- Carries the nest of a reticle turning stage: eight small posts that hold a 152.4 mm square, 0.4 kg photomask. It turns by 180°.
- Datum: turning axis, top of the turntable.
- Turntable: 101 mm across, spigot 29.96 mm wide and 2 mm high, 4 mm pin standing out 3 mm at (43, 0), four M6 threads on a 63.5 mm square.
- A sensor looks up through 6.5 mm holes in the turntable at (0, ±43).
- Four supports: feet 20 x 9 mm centred at (±75, ±63), M2 screws 15 mm apart along y.
- Four guides: feet 20 x 9 mm, M2 screws at y = ±79.5, x = ±37.5 and ±52.5.
- Robot fingers, 20 mm wide and up to 2 mm off, come down at ±x, in to x = ±64 and to 2.5 mm above the datum.
- Screw heads of the fixed cover lie 1.6 mm below the datum; everything turning stays within a 240 mm circle.
- Clean room; 40 a year.

A flat plate does this, so I mill it from 6061 and anodise it black. The feet ask for about 161 x 170 mm. Square corners would sweep 234 mm; clipped by 13 mm they sweep 217 mm and still hold the support feet.

At 6 mm thick, the plate stands in the way of fingers that come down to 2.5 mm above its underside. Each ±x side therefore gets a bay 25 mm wide that runs in to x = 57, with 6.5 mm corners for the cutter. Two equal bays serve both orientations.

A 30 mm register, 2.5 mm deep, centres the plate. The pin enters a slot 4.04 mm wide that is long toward the axis, so it sets the angle without fighting the register. The four M6 screws are countersunk and stay out of the pellicle's way. Register, slot and the sixteen M2 threads are cut in one set-up, which ties the nest to the axis.

CAD program (build123d, mm):

```python
"""Platform."""

from build123d import *

CLEAR = {2: 2.4, 2.5: 2.7, 3: 3.4, 4: 4.5, 6: 6.6}
BOLT_D, BOLT_SQUARE = 6, 63.5  # M6 on 2 1/2 inches, into the turntable
PIN_SLOT_PLAY = 0.04
PIN_SLOT_L = 1
PLATFORM_L = 161
PLATFORM_W = 170
PLATFORM_T = 6
PLATFORM_CORNER = 13
BAY_X, BAY_W, BAY_R = 57, 25, 6.5  # room for the robot's gripper
SIGHT_R, SIGHT_D = 43, 6.5  # the presence sensor looks up through one hole at each end of the turn
PLATFORM_SINK_D = 12.4
FOOT_PITCH = 15
GUIDE_X = 45
GUIDE_SCREW_Y = 79.5
SUPPORT_X = 75
SUPPORT_Y = 63
FINGER_SCREW_D = 2
PILOT_D = 30
REGISTER_DEEP = 2.5
PIN_D = 4
PIN_ROOM = 3.5
UP = (Align.CENTER, Align.CENTER, Align.MIN)


def four(x, y):
    return [(-x, -y), (x, -y), (x, y), (-x, y)]


BOLTS = four(BOLT_SQUARE / 2, BOLT_SQUARE / 2)
SIGHTS = [(0, -SIGHT_R), (0, SIGHT_R)]
FINGER_SCREWS = [p for s in (-1, 1) for p in four(SUPPORT_X, SUPPORT_Y + s * FOOT_PITCH / 2) + four(GUIDE_X + s * FOOT_PITCH / 2, GUIDE_SCREW_Y)]

with BuildPart() as platform:
    with BuildSketch():
        Rectangle(PLATFORM_L, PLATFORM_W)
        chamfer(vertices(), PLATFORM_CORNER)
        with GridLocations(PLATFORM_L, 0, 2, 1):
            RectangleRounded(PLATFORM_L - 2 * BAY_X, BAY_W, BAY_R, mode=Mode.SUBTRACT)
    extrude(amount=PLATFORM_T)
    with Locations(*[(x, y, PLATFORM_T) for x, y in BOLTS]):
        CounterSinkHole(CLEAR[BOLT_D] / 2, PLATFORM_SINK_D / 2, counter_sink_angle=90)
    with Locations(*SIGHTS):
        Hole(SIGHT_D / 2)
    with Locations(*FINGER_SCREWS):
        Hole(FINGER_SCREW_D / 2)
    Cylinder(PILOT_D / 2, REGISTER_DEEP, align=UP, mode=Mode.SUBTRACT)  # register
    with BuildSketch():  # slot for the clocking pin
        with Locations((SIGHT_R, 0)):
            SlotCenterToCenter(PIN_SLOT_L, PIN_D + PIN_SLOT_PLAY)
    extrude(amount=PIN_ROOM, mode=Mode.SUBTRACT)

result = platform.part
```
